We need the rigid cuff that ties a wearer's right thigh to the frame of a powered knee brace. Heights are from the knee axis, angles from the leg's outer side round the front.

- **Thigh with its 6 mm lining:** 116 mm across from 104 to 152 mm, 144 mm across from 196 to 252 mm. It enters from the front, between 28° and 152°.
- **Frame:** a flat pad 44 mm wide, from 152 to 198 mm, 81 mm from the thigh's axis. Two M5 threads at 163 and 187 mm. Only the inside of the cuff is free for a key.
- **Two straps:** at 130 and 224 mm, each held at 17° and 163° by pairs of 4 mm rivets, 13 mm apart in height. The end at 163° lies one 2 mm webbing higher.
- **Load:** 343 N fore and aft at the middle, at every step.

It is worn on sweating skin and clothing. Three a year.

The leg needs a close, tapered shape and only three are made a year, so the shell is printed in PA12 without a mould. A 4 mm wall follows both diameters and blends between them, and its corners are rounded to 16 mm.

The load acts 81 mm from the pad: 343 × 81 = 28 N m. The bare wall, 4 × 148 mm, would see about 70 MPa, more than the nylon bears. Two ribs 10 mm high and up to 17 mm deep run round the back and bring it to about 19 MPa. Their lips hook 8 mm behind the frame's edge.

A saddle fills the space out to the pad. Its screws seat on large washers with 7.5 mm of nylon beneath, and 7 mm holes in the far wall let the key through. Rivet heads sink 1 mm into the inside, and 2 mm bosses lift the higher strap ends. Vents of 5 mm stay clear of the ribs.

CAD program (CadQuery, mm):

```python
"""Right thigh shell."""

import math
import cadquery as cq

CLEAR = {2: 2.4, 2.5: 2.9, 3: 3.4, 4: 4.5, 5: 5.5}
SHELL_WASHER = (5.3, 15, 1)
UPRIGHT_W = 44
UPRIGHT_Z = (10, 31)
SHELL_SCREWS = [(0, 163), (0, 187)]
CUFF_PAD_Y, CUFF_PAD_Z = (152, 198), (0, UPRIGHT_Z[0])
SHELL_WALL = 4
SHELL_CORNER = 16
VENT_D = 5
KEY_HOLE_D = 7
WEBBING_T = 2
RIVET_D = 4
RIVET_IN = 11
RIVET_PITCH = 13
THIGH_SADDLE = (UPRIGHT_W, CUFF_PAD_Y, CUFF_PAD_Z[0], SHELL_SCREWS, -7.5)
THIGH_CUFF = dict(centre=(0, -81), lands=[(58, 104, 152), (72, 196, 252)], opening=(28, 152), straps=[(0, 130, 28, 65, 56), (1, 224, 38, 72, 72)],
                  saddle=THIGH_SADDLE, ribs=[(64, 152, 162), (76, 188, 198)])
RIB_DEPTH, RIB_SHIFT, RIB_ANGLE, RIB_LIP = 17, 12, 300, 8  # deepest at that angle, and running out toward the inner side; the lip hooks behind the frame
AXIS = [(0, 0)]


def polar(radius, angle):
    return radius * math.cos(math.radians(angle)), radius * math.sin(math.radians(angle))


def hull(heights, *circles):
    """A slab between two levels, inside the line round circles (x, y, radius), counter-clockwise."""
    ways = [math.atan2(b[1] - a[1], b[0] - a[0]) - math.acos((a[2] - b[2]) / math.dist(a[:2], b[:2])) for a, b in zip(circles, circles[1:] + circles[:1])]
    outline = cq.Workplane("XY", origin=(0, 0, heights[0]))
    for k, (x, y, r) in enumerate(circles):
        sweep = (ways[k] - ways[k - 1]) % math.tau
        start, middle, end = [(x + r * math.cos(ways[k - 1] + sweep * f), y + r * math.sin(ways[k - 1] + sweep * f)) for f in (0, 0.5, 1)]
        outline = outline.lineTo(*start) if k else outline.moveTo(*start)
        outline = outline.threePointArc(middle, end)
    return outline.close().extrude(heights[1] - heights[0])


def rounds(points, d, reach, angle, height):
    """Radial cylinders between two distances from the shell's axis."""
    plane = cq.Plane(origin=(*polar(reach[0], angle), height), xDir=(0, 0, -1), normal=(*polar(1, angle), 0))
    return cq.Workplane(plane).pushPoints(points).circle(d / 2).extrude(reach[1] - reach[0])


STRAP_RIVETS = [(-RIVET_PITCH / 2, 0), (RIVET_PITCH / 2, 0)]


def rivet_angles(cuff):
    return cuff["opening"][0] - RIVET_IN, cuff["opening"][1] + RIVET_IN


def shell_section(cuff, walls):
    """The outline between two distances from the shell's inside."""
    (r0, low, knee), (r1, hip, high) = cuff["lands"]
    inner, outer = walls
    return (
        cq.Workplane("XZ")
        .moveTo(r0 + inner, low)
        .lineTo(r0 + inner, knee)
        .spline([(r1 + inner, hip)], tangents=[(0, 1), (0, 1)], includeCurrent=True)
        .lineTo(r1 + inner, high)
        .lineTo(r1 + outer, high)
        .lineTo(r1 + outer, hip)
        .spline([(r0 + outer, knee)], tangents=[(0, -1), (0, -1)], includeCurrent=True)
        .lineTo(r0 + outer, low)
        .close()
    )


cuff = THIGH_CUFF
lands, (first, last), (x, z), (width, band, face, screws, seat) = cuff["lands"], cuff["opening"], cuff["centre"], cuff["saddle"]
(r0, low, _), (r1, _, high) = lands
band_height = band[1] - band[0]

# the saddle
piece = hull(band, (r0 - 30, 0, 34), (face - z - 2, x - width / 2 + 2, 2), (face - z - 2, x + width / 2 - 2, 2))

for r, *heights in cuff["ribs"]:
    rib = hull(heights, (*polar(RIB_SHIFT, RIB_ANGLE), r + RIB_DEPTH - RIB_SHIFT), (face - z + RIB_LIP - 6, -width / 2 - 6, 6))
    frame = (
        cq.Workplane("XY", origin=(face - z, -width / 2 - 0.3, heights[0]))
        .rect(2 * r1 - face + z, r1 + width / 2 + 0.3, centered=False)
        .extrude(heights[1] - heights[0])
    )
    piece = piece.union(rib.cut(frame))

# clear the inside and the opening
piece = piece.cut(cq.Workplane("XY", origin=(0, 0, band[0])).circle(r0).extrude(band_height))
piece = piece.cut(shell_section(cuff, (-r0 / 2, SHELL_WALL / 2)).revolve(360, (0, 0, 0), (0, 1, 0)))
piece = piece.cut(
    cq.Workplane("XY", origin=(0, 0, band[0]))
    .polyline([(0, 0), *(polar(3 * r1, angle) for angle in (first, 90, (90 + last) / 2, last))])
    .close()
    .extrude(band_height)
)

shell = (
    shell_section(cuff, (0, SHELL_WALL))
    .revolve(360 - last + first, (0, 0, 0), (0, 1, 0))
    .rotate((0, 0, 0), (0, 0, 1), last)
    .edges("%LINE")
    .filter(lambda e: abs(e.Length() - SHELL_WALL) < 0.01 and not low + 1 < e.Center().z < high - 1)
    .fillet(SHELL_CORNER)
)
piece = piece.union(shell)

vents = [(angle + 9 * (row % 2), height) for row, height in enumerate(range(low + 16, high - 10, 24)) for angle in range(last + 24, 335, 18)]
for angle, height in vents:
    if not band[0] - VENT_D < height < band[1] + VENT_D:
        piece = piece.cut(rounds(AXIS, VENT_D, (0, r1 + 2 * SHELL_WALL), angle, height))

for land, height, *_ in cuff["straps"]:  # seats of the rivets; the tab's stands one webbing higher
    r = lands[land][0]
    for angle, rise in zip(rivet_angles(cuff), (0, WEBBING_T)):
        if rise:
            piece = piece.union(rounds(STRAP_RIVETS, 11, (r + 1, r + SHELL_WALL + rise), angle, height))
        piece = piece.cut(rounds(STRAP_RIVETS, RIVET_D + 0.2, (r - 1, r + 2 * SHELL_WALL), angle, height))
        piece = piece.cut(rounds(STRAP_RIVETS, 8, (r - 1, r + 1), angle, height))

for u, height in screws:
    spot = [(0, x - u)]
    piece = piece.cut(rounds(spot, CLEAR[5], (0, face - z), 0, height))
    piece = piece.cut(rounds(spot, SHELL_WASHER[1] + 1, (0, seat - z), 0, height))
    piece = piece.cut(rounds(spot, KEY_HOLE_D, (-2 * r1, 0), 0, height))  # the key comes through the far wall

result = piece
```
